On the back of a slewing winch a heat sink carries a servo driver and a braking resistor. They need an enclosure that one fitter can take off from the sides.

From the middle of the face that the electrics sit on:
- Heat sink: 200 mm wide, 212 high, base 12 mm thick. Its side edges have M4 threads, 6 mm ahead of the face and 75 mm above and below the middle.
- Electrics: within 190 mm of width and 180 of height, 58 mm deep. Their cables leave forward, through the sink.
- The heat leaves through the sink, so no vents are needed.
- 230 V inside: the box must have an earth screw of its own, M5.
- Nothing limits it to the rear.

Indoor workshop air. 120 pieces a year.

At 120 a year a folded pan is the cheapest closed shape: one laser-cut blank of 1.5 mm DC01 with four flanges bent up, and no die of its own.

The pan is 204 mm wide outside and so 201 inside, 1 mm more than the heat sink. Paint on the two inner faces takes about 0.2 mm of that; the rest leaves about 0.4 mm a side, which the screws draw in. A pan of exactly the sink's width would have no play, and be 0.2 mm too tight once painted: its sides would have to be sprung apart to go over the sink, and would scrape their paint. The sides are 12 mm longer than the pan's 97 mm depth, lap the sink's edges, and are held there by four M4 screws from the sides. The top and bottom flanges stop 0.5 mm short of the sink, so they never keep the sides from seating.

A height of 200 mm covers the electrics and lies inside the sink's 212. The depth leaves about 37 mm of air behind the driver.

A 5.5 mm hole in the bottom flange takes the earth screw; the paint is masked there. The corners stay open by a small relief, so the four bends don't tear each other.

The part in CadQuery (millimetres):

```python
"""Rear box. A pan with four flanges; the two sides reach over the heat sink.

The origin is the middle of the back wall's outside: x across, y up, z forward. The face that the electrics sit on is at z = 97.
"""

import cadquery as cq

CLEAR = {3: 3.4, 4: 4.5, 5: 5.5, 6: 6.6, 8: 9, 10: 11, 12: 13.5, 16: 17.5, 20: 22}
WAY_Y = 45
SINK_W = 200
SINK_BASE = 12
REAR_EARTH_Z = 60
REAR_DEEP, REAR_H, REAR_T, REAR_BEND_R, REAR_SCREW_PITCH = 97, 200, 1.5, 1.5, 150
REAR_PLAY = 0.5  # a side, before paint: the sides slide over the heat sink


def channel(plane, width, height, t, r):
    """The section of a bent U: outside sizes, standing on y = 0."""
    w = width / 2
    return (
        cq.Workplane(plane)
        .moveTo(-w, height)
        .lineTo(-w, r + t)
        .tangentArcPoint((r + t, -r - t))
        .lineTo(w - r - t, 0)
        .tangentArcPoint((r + t, r + t))
        .lineTo(w, height)
        .lineTo(w - t, height)
        .lineTo(w - t, t + r)
        .tangentArcPoint((-r, -r))
        .lineTo(t + r - w, t)
        .tangentArcPoint((-r, r))
        .lineTo(t - w, height)
        .close()
    )


REAR_W = SINK_W + 2 * (REAR_PLAY + REAR_T)

bend = REAR_T + REAR_BEND_R
sides = channel("XZ", REAR_W, REAR_DEEP + SINK_BASE, REAR_T, REAR_BEND_R).extrude(REAR_H / 2 - bend, both=True)
ends = channel("YZ", REAR_H, REAR_DEEP - 0.5, REAR_T, REAR_BEND_R).extrude(REAR_W / 2 - bend, both=True)

screw_holes = (
    cq.Workplane("YZ")
    .pushPoints([(s * REAR_SCREW_PITCH / 2, REAR_DEEP + SINK_BASE / 2) for s in (-1, 1)])
    .circle(CLEAR[4] / 2)
    .extrude(REAR_W / 2, both=True)
)
earth_hole = (
    cq.Workplane("XZ", origin=(WAY_Y, -REAR_H / 2, REAR_EARTH_Z))
    .circle(CLEAR[5] / 2)
    .extrude(-REAR_T)
)

result = sides.union(ends).cut(screw_holes).cut(earth_hole)
```
